Grease-packed bearings on a grinding spindle need protecting from coolant and dust at both ends, without anything rubbing, since the shaft turns at 14,240 rpm. The ring for this sits on a ground 40 mm shaft seat and takes up exactly 10 mm of its length, clamped between the bearing's inner ring, about 49 mm across, and a shoulder or nut. Around it is the 60 mm bore of a fixed steel cap, and the bearing's outer ring, which stands still, lies flush with the inner one. Sixty are needed a year.

Nothing may rub, so a narrow gap and centrifugal force do the sealing. The ring has two rims of 59.4 mm, which run 0.3 mm inside the cap's 60 mm bore. Between them a groove 3 mm wide drops to 54 mm. What creeps past the first rim collects there and is thrown off before it reaches the second.

On the bearing's side the first 1 mm is only 48 mm across. It presses on the inner ring alone and keeps the rim clear of the outer ring, which stands still.

The bore is 40.02 mm, a close sliding fit, so the rims run true enough for their small gap.

I choose brass because, if a rim ever touches, the brass gives way and the steel cap is spared. Rim speed is 44 m/s, and the hoop stress from it stays below about 17 MPa. Bore, rims and groove are turned in one chucking, which keeps them concentric.

The model, in build123d:

```python
"""Slinger."""

from math import acos, sin, tan
from build123d import *

SLINGER = 10


def point(axis, at, level):
    """The point at a level along an axis; at is (y, z) across X, (x, z) across Y and (x, y) across Z."""
    u, v = at[:2]
    return Vector({"X": (level, u, v), "Y": (u, level, v), "Z": (u, v, level)}[axis])


def rounded_path(corners, radii, closed=True):
    """Lines and tangent arcs through the corners."""
    ends, edges = [], []
    for k, (here, r) in enumerate(zip(corners, radii)):
        if not r:
            ends.append((here, None, here))
            continue
        back, on = (corners[k - 1] - here).normalized(), (corners[(k + 1) % len(corners)] - here).normalized()
        half = acos(back.dot(on)) / 2
        ends.append((here + back * (r / tan(half)), here + (back + on).normalized() * (r / sin(half) - r), here + on * (r / tan(half))))
    for k, (first, crown, last) in enumerate(ends):
        if crown is not None:
            edges.append(Edge.make_three_point_arc(first, crown, last))
        following = ends[(k + 1) % len(ends)][0]
        if (closed or k + 1 < len(ends)) and (following - last).length > 1e-5:
            edges.append(Edge.make_line(last, following))
    return Wire(edges)


def sketch(axis, outline, level):
    """A face across an axis; each corner of the outline is (u, v) or (u, v, radius)."""
    return Face(rounded_path([point(axis, p, level) for p in outline], [p[2] if len(p) > 2 else 0 for p in outline]))


def turned(profile, place=Location(), mode=Mode.ADD):
    """A profile of (radius, z) or (radius, z, corner radius), revolved about the z of a place."""
    revolve(place * sketch("Y", profile, 0), Axis.Z.located(place), mode=mode)


def stepped(start, steps, bore=0, edge=0.5):
    """The profile of a shaft or ring: (diameter, z at which it ends) for each step, with both ends chamfered."""
    profile, z = [], start
    for d, end in steps:
        profile += [(d / 2, z), (d / 2, end)]
        z = end
    first, last = profile[0][0], profile[-1][0]
    return [(bore / 2, start), (first - edge, start), (first, start + edge), *profile[1:-1], (last, z - edge), (last - edge, z), (bore / 2, z)]


with BuildPart() as slinger:  # runs in the cap with a gap of 0.3
    turned(stepped(0, [(48, 1), (59.4, 4), (54, 7), (59.4, SLINGER)], 40.02, 0.3))

result = slinger.part
```
